Antennas, sonar sockets and a switch screw into the wall of a carbon pressure tube, and each needs a sound thread there. The fittings have an M10 stem up to 11 mm long and seal on a flat face. The tube is 155 mm outside and 145 mm inside. It has a 28 mm flat, 76.2 mm from the tube's axis, with a 16.2 mm hole through it. Inside, a flat seat round the hole lies 69.5 mm from the axis and can be reached through the tube's mouth. Sea water presses from outside with 30 bar. The yearly need is 140.

The carbon cannot hold a thread or a reliable seal on its cut edge, so a metal piece must bring both. 316 needs no coating if it is rinsed with fresh water after each dive; left wet with sea water it can pit in the crevices at its seals, the more so beside carbon. The round shape is turned from bar.

A 27.6 mm head, 4 mm high, sits on the flat. An M16 x 1.5 shank, 13 mm long, takes a 5 mm thick nut inside. A face groove under the head, 1.5 mm deep and starting at 19 mm diameter, holds a 2 mm O-ring squeezed 25%. It is milled after turning.

The flat and the hole are cut laminate, through which water could creep past the O-ring. The boss is therefore bonded in with epoxy, which seals the hole's wall and, once hard, keeps the round head from turning when a fitting is tightened. The nut is tightened while the epoxy is still wet, as it must first draw the head down on its O-ring; a bolt screwed tight into the M10 thread holds the boss meanwhile.

At 30 bar the head is pushed in with at most 598 mm² x 3 = 1.8 kN. The 208 mm² of seat on the two sides of the groove carries that at 9 MPa.

A 13.9 mm relief ends the outer thread 0.5 mm beyond the nut's seat, so the nut can draw tight. The M10 thread runs right through, which gives the stems their length and lets leads pass.

The part in CadQuery (millimetres):

```python
"""Hull boss. X runs outward along its own axis, from the tube's flat 76.2 mm from the tube's axis."""

import cadquery as cq

BOSS_SEAT = 76.2
BOSS_HEAD_D = 28
BOSS_HEAD = 4
BOSS_D = 16
BOSS_SHANK = 13
BOSS_SEAL_BORE = 19
BOSS_GROOVE_WIDTH = 2.7
BOSS_GROOVE_DEPTH = 1.5
BOSS_RELIEF, BOSS_RELIEF_D, BOSS_NUT_SEAT = 2.5, 13.9, 69.5
BOSS_THREAD = 10

BOSS_THREAD_END = BOSS_NUT_SEAT + 0.5 - BOSS_SEAT

# outside as (x, diameter) with x rising
HULL_BOSS = [
    (-BOSS_SHANK, BOSS_D - 2.2),
    (1.1 - BOSS_SHANK, BOSS_D),
    (BOSS_THREAD_END, BOSS_D),
    (BOSS_THREAD_END, BOSS_RELIEF_D),
    (BOSS_THREAD_END + BOSS_RELIEF, BOSS_RELIEF_D),
    (BOSS_THREAD_END + BOSS_RELIEF, BOSS_D),
    (0, BOSS_D),
    (0, BOSS_HEAD_D - 0.4),
    (BOSS_HEAD - 0.5, BOSS_HEAD_D - 0.4),
    (BOSS_HEAD, BOSS_HEAD_D - 1.4),
]

seal_groove = (
    cq.Workplane("YZ")
    .circle(BOSS_SEAL_BORE / 2 + BOSS_GROOVE_WIDTH)
    .circle(BOSS_SEAL_BORE / 2)
    .extrude(BOSS_GROOVE_DEPTH)
)

boss = (
    cq.Workplane("XY")
    .polyline([(-BOSS_SHANK, 0)] + [(x, d / 2) for x, d in HULL_BOSS] + [(BOSS_HEAD, 0)])
    .close()
    .revolve(360, (0, 0, 0), (1, 0, 0))
    .cut(seal_groove)
    .faces(">X")
    .workplane(origin=(BOSS_HEAD, 0, 0))
    .hole(BOSS_THREAD)
)

result = boss
```
